A small brushed motor drives a propeller through one open gear stage. Design the motor's gear.

- Motor shaft: plain, 1.5 mm in diameter, up to 28,200 rpm.
- Driven wheel: acetal, 66 teeth, module 0.4, 20° pressure angle, profile shift −0.35, face 2.6 mm wide.
- Ratio 6 to 1; centre distance 15.4 mm.
- The wheel can float about 0.4 mm along its axis.
- The propeller takes at most 20 mN·m, so this gear passes 3.3 mN·m.
- The motor is fitted with the gear already on its shaft, through a 6 mm hole.
- Dust, hair and grass get in, and there is no lubrication.
- 240,000 a year.

Six to one against 66 teeth means 11 teeth. A standard 20° gear is undercut below 17, and 11 teeth need a shift of (17 − 11)/17 = 0.35. That is exactly what the wheel's −0.35 leaves room for at 15.4 mm. The outside diameter becomes 0.4 × (11 + 2 + 0.7) = 5.48 mm, which still passes the 6 mm hole.

Free-cutting brass runs well dry against acetal. It is drilled and turned from bar, reamed, and then hobbed.

The bore is 1.48 mm, a 0.02 mm press on the motor shaft, with no screw to unbalance it at 28,200 rpm. The wall between bore and tooth root is 1.1 mm. The tooth force is only 3.3 / 2.2 = 1.5 N.

The gear is 4 mm wide, 0.7 mm more than the wheel on each side, so float and press depth never shorten the contact.

The part in CadQuery (millimetres):

```python
"""Pinion."""

import math
import cadquery as cq

MODULE = 0.4
PINION_TEETH = 11
SHIFT = 0.35
PINION_WIDTH = 4
PINION_BORE = 1.48
PINION_BACKLASH = 0.02


def toothed(teeth, shift, backlash, start):
    """An involute wheel of 20 degrees, with the middle of a tooth at the angle `start`."""
    pressure = math.radians(20)
    pitch = MODULE * teeth / 2
    base, tip, root = pitch * math.cos(pressure), pitch + MODULE * (1 + shift), pitch - MODULE * (1.25 - shift)
    thickness = MODULE * (math.pi / 2 + 2 * shift * math.tan(pressure)) - backlash

    def half_angle(r):
        roll = math.acos(min(base / r, 1))
        return thickness / (2 * pitch) + math.tan(pressure) - pressure - math.tan(roll) + roll

    def at(r, side, k):
        angle = math.radians(start + 360 * k / teeth) + side * half_angle(r)
        return r * math.cos(angle), r * math.sin(angle)

    foot = max(base, root)
    wheel = cq.Workplane("XY").moveTo(*at(root, -1, 0))
    for k in range(teeth):
        if root < foot:
            wheel = wheel.lineTo(*at(foot, -1, k))
        wheel = (
            wheel.threePointArc(at((foot + tip) / 2, -1, k), at(tip, -1, k))
            .threePointArc(at(tip, 0, k), at(tip, 1, k))
            .threePointArc(at((foot + tip) / 2, 1, k), at(foot, 1, k))
        )
        if root < foot:
            wheel = wheel.lineTo(*at(root, 1, k))
        wheel = wheel.threePointArc(at(root, 0, k + 0.5), at(root, -1, k + 1))
    return wheel.close()


pinion = (
    toothed(PINION_TEETH, SHIFT, PINION_BACKLASH, 0)
    .moveTo(0, 0)
    .circle(PINION_BORE / 2)
    .extrude(PINION_WIDTH)
)

result = pinion
```
